Each fuel tank of a drone is held on its frame plate by a webbing strap. The strap's lower end runs inward under the plate and needs something there to hold it.

Requirements:
- The plate is 3 mm thick and flat underneath.
- The strap is 18 mm wide and 1.2 mm thick, and lies against the plate. Its sewn end is 3.5 mm thick.
- The strap pulls outward, along the plate, with 40 N: a full 2 kg tank at 2 g.
- A worn strap must be replaceable by threading in a new one.
- Petrol, rain and grit reach this place.
- We need 200 a year.

The sewn end is thicker than the strap, so a low bridge can hold it without a buckle. I make the bridge 42 x 10 x 4 mm, with a channel 20 mm wide and 1.4 mm deep against the plate. The 1.2 mm strap slides through; the 3.5 mm end stops at the edge.

Two M3 screws, 32 mm apart, hold it outside the strap's width. Between them the pull bends the bar sideways. Where the channel leaves 2.6 mm, its section modulus is 2.6 x 10² / 6 = 43 mm³. Spread over the strap's 18 mm, 40 N gives 20 x (16 − 4.5) = 230 N mm, or 5 MPa. That is small for PA12, so a hard tug on the strap does no harm.

It is printed in nylon powder: petrol doesn't attack it, and 200 a year are too few for a mould. The rounded ends follow the screws and leave no corner to catch.

The model, in OpenSCAD:

```openscad
// Strap anchor. A loop under the belly plate, which the strap's sewn end can't pass.

$fn = 96;

screw_clear = 3.4;  // M3
strap_w = 18;
strap_t = 1.2;
anchor_screw = 16;

width = 10;
height = 4;
eps = 0.01;

module slot(length, width) {
    hull()
        for (y = [-1, 1])
            translate([0, y * (length - width) / 2])
                circle(d = width);
}

// Holes that go up through z.
module holes(points, z, d, depth) {
    for (p = points)
        translate([p[0], p[1], z - eps])
            cylinder(d = d, h = depth + 2 * eps);
}

difference() {
    translate([0, 0, -height])
        linear_extrude(height)
            slot(2 * anchor_screw + width, width);

    translate([-width / 2 - 1, -strap_w / 2 - 1, -strap_t - 0.2])
        cube([width + 2, strap_w + 2, strap_t + 0.2 + eps]);

    holes([[0, -anchor_screw], [0, anchor_screw]], -height, screw_clear, height);
}
```
